- Two of these cover a steel ring core, 32 mm inside, 40 mm outside and 39.5 mm long, and keep its sharp edges from cutting the winding's enamel.
- Over them goes one layer of 99 turns of 0.6 mm enamelled copper, wound under tension through the bore, then tape. Winding and tape together take 0.9 mm on every side.
- The finished coil must pass over ribs 27.2 mm across and fit between walls 45 mm apart. Over both covers the length may be 41.3 mm at most.
- The core's length varies by a few tenths.
- V-0 plastic; the coil runs slightly above panel air of up to 50 °C.
- Yearly need: 60,000.

Every tenth of wall here takes room from the bore, so the cap is as thin as I can mould it with confidence: 0.7 mm, in PA6 V0. Each cap is a ring-shaped cup that covers half the core, and both are the same piece from one tool.

The cup has 0.2 mm of play to the core on the inside and outside and seats on its end face. Between the two rims stays a gap of 0.4 mm, so both caps still seat fully on a core that is a little short. The wire only bridges this gap, about 1.1 mm above the steel.

The outer edges are rounded to 0.7 mm, which is the edge the wire bends over. The walls have 0.6 degrees of draft toward the rim, where the mould parts. At the rim the bore is about 29.8 mm, which leaves 28 mm after winding and tape, and the outside is 42.2 mm.

The model, in CadQuery:

```python
"""Core cap."""

from math import radians, tan
import cadquery as cq

DRAFT = 0.6
PLAY = 0.2  # on each side of the core
CORE_ID, CORE_OD, CORE_H = 32, 40, 39.5
CAP_T = 0.7
CAP_GAP = 0.4


def ring(grow, start=0):
    """The upper half of the room round the core, grown by what covers it."""
    inner, outer, top = CORE_ID / 2 - PLAY - grow, CORE_OD / 2 + PLAY + grow, CORE_H / 2 + grow
    lean = (top - start) * tan(radians(DRAFT))
    half = (
        cq.Workplane("XZ")
        .polyline([(inner - lean, start), (outer + lean, start), (outer, top), (inner, top)])
        .close()
        .revolve(360, (0, 0, 0), (0, 1, 0))
    )
    if grow:
        half = half.edges(">Z").fillet(grow)
    return half


cap = ring(CAP_T, CAP_GAP / 2).cut(ring(0))

result = cap
```
